Twelve a year, this lid keeps rain out of a robot's hull and carries its arm, which tilts the slewing bearing with up to 580 N m; it must come off with the arm on it, under a turning ring of 250 mm. From the turret axis (x forward, mm), the hull's rim spans x=-290 to 104 and y=±128, with M5 threads at x=-274, -208, -142, -58, 58, 92 and y=±123. On top sit the bearing (150 mm bore, eight M6 on 168 from 22.5°), a switch box (87 x 100 at -179, 0; M4 at ±37.5, ±44), a hatch (42 x 96 at -264, -28; M4 at ±14, ±41), a pinion guard (M4 at -102, 117 and -136, 75) and an M12 gland at 89, -103 on a plate (M4 at 70, -109 and 90, -85); below hang four M5 posts on 168 from 45° and a gearmotor at -109.6, 88.7 (28 mm pilot, four M4 on 44 from 186°).

Tilting with 580 N m, the arm pulls the most loaded of the eight bearing screws with about 4 x 580 / (8 x 0.168) = 1.7 kN. A plate 12 mm thick gives each M6 thread two diameters of length, so no nuts are needed inside a closed hull. That settles the thickness.

The plate is 6061-T6, laser-cut with its large openings, then drilled in a jig. It overhangs the sides by 4 mm and the ends by 1 mm, so that rain drips off outside the joint.

The rim screws nearest the turret lie 136 mm from its axis. Their heads clear the 250 mm ring, and a key reaches all twelve with the arm in place. They are countersunk, as are the gearmotor's. Openings of 72 x 84 and 24 x 64 mm under box and hatch let leads and a hand tool through, and leave a land all round for a gasket.

The part in FreeCAD (millimetres):

```python
"""Deck."""

import FreeCAD as App
import Part
from FreeCAD import Vector
from math import atan2, cos, degrees, hypot, radians, sin


def polar(radius, angle, centre=(0, 0)):
    return centre[0] + radius * cos(radians(angle)), centre[1] + radius * sin(radians(angle))


def circle_of(d, count, first=0, centre=(0, 0)):
    return [polar(d / 2, first + 360 * k / count, centre) for k in range(count)]


def grid(xs, ys):
    return [(x, y) for x in xs for y in ys]


def shifted(points, by):
    return [(x + by[0], y + by[1]) for x, y in points]


def on(z, points):
    return [Vector(x, y, z) for x, y in points]


CLEARANCE = {3: 3.4, 4: 4.5, 5: 5.5, 6: 6.6, 8: 9}
HULL_REAR = -290
HULL_FRONT = 104
HULL_INSIDE = 118
SIDE_T = 10
HULL_SIDE = HULL_INSIDE + SIDE_T
DECK_T = 12
DECK_SCREW_X = (-274, -208, -142, -58, 58, 92)  # clear of the turret ring, so that deck and arm lift off as one
DECK_SCREWS = grid(DECK_SCREW_X, (-HULL_INSIDE - SIDE_T / 2, HULL_INSIDE + SIDE_T / 2))
DECK_GLAND = (89, -103)
GLAND_PLATE_SCREWS = [(70, -109), (90, -85)]
HATCH_AT = (-264, -28)
HATCH_SCREWS = grid((-14, 14), (-41, 41))
BOX_AT = (-179, 0)
BOX_SCREWS = grid((-37.5, 37.5), (-44, 44))
HATCH_WAY = (24, 64, 8)
BOX_WAY = (72, 84, 14)
GUARD_POSTS = circle_of(168, 4, 45)
RING_M, RING_Z, PINION_Z, PINION_ANGLE = 2, 123, 18, 141
PINION_AT = polar(RING_M * (RING_Z + PINION_Z) / 2, PINION_ANGLE)
SLEW_INNER_SCREWS = circle_of(168, 8, 22.5)
TURRET_MOTOR_SCREWS, GUARD_SCREWS = circle_of(44, 4, 45), [(12, -27), (12, 27)]
DOWN = Vector(0, 0, -1)


def rectangle(x0, x1, y0, y1, r, height):
    """A plate on z = 0 with rounded corners."""
    box = Part.makeBox(x1 - x0, y1 - y0, height, Vector(x0, y0, 0))
    corners = [e for e in box.Edges if abs(e.Vertexes[0].Z - e.Vertexes[1].Z) > height / 2]
    return box.makeFillet(r, corners)


def centred(w, h, r, height, at=(0, 0)):
    return rectangle(at[0] - w / 2, at[0] + w / 2, at[1] - h / 2, at[1] + h / 2, r, height)


def drill(points, d, depth):
    return [Part.makeCylinder(d / 2, depth, p, DOWN) for p in points]


def countersink(points, m, depth):
    """For ISO 10642 heads, flush with the face."""
    across = 2.24 * m
    sunk = (across - CLEARANCE[m]) / 2
    tools = []
    for p in points:
        head = Part.makeCone(across / 2, CLEARANCE[m] / 2, sunk, p, DOWN)
        shank = Part.makeCylinder(CLEARANCE[m] / 2, depth - sunk, p + DOWN * sunk, DOWN)
        tools.append(head.fuse(shank))
    return tools


def around_pinion(points):
    """From the pinion's axes (x away from the turret) to the deck's."""
    return [polar(hypot(*q), degrees(atan2(q[1], q[0])) + PINION_ANGLE, PINION_AT) for q in points]


def make_deck():
    deck = rectangle(HULL_REAR - 1, HULL_FRONT + 1, -HULL_SIDE - 4, HULL_SIDE + 4, 5, DECK_T)
    tools = drill(on(DECK_T, [(0, 0)]), 148, DECK_T)
    tools += drill(on(DECK_T, [PINION_AT]), 28.5, DECK_T)
    tools.append(centred(*BOX_WAY, DECK_T, at=BOX_AT))
    tools.append(centred(*HATCH_WAY, DECK_T, at=HATCH_AT))
    tools += countersink(on(DECK_T, DECK_SCREWS), 5, DECK_T)
    tools += countersink(on(DECK_T, around_pinion(TURRET_MOTOR_SCREWS)), 4, DECK_T)
    tools += drill(on(DECK_T, SLEW_INNER_SCREWS), 6, DECK_T)
    tools += drill(on(DECK_T, GUARD_POSTS), 5, DECK_T)
    tools += drill(on(DECK_T, shifted(BOX_SCREWS, BOX_AT) + shifted(HATCH_SCREWS, HATCH_AT) + around_pinion(GUARD_SCREWS) + GLAND_PLATE_SCREWS), 4, DECK_T)
    tools += drill(on(DECK_T, [DECK_GLAND]), 13, DECK_T)
    return deck.cut(tools)


result = make_deck()
Part.show(result)
```
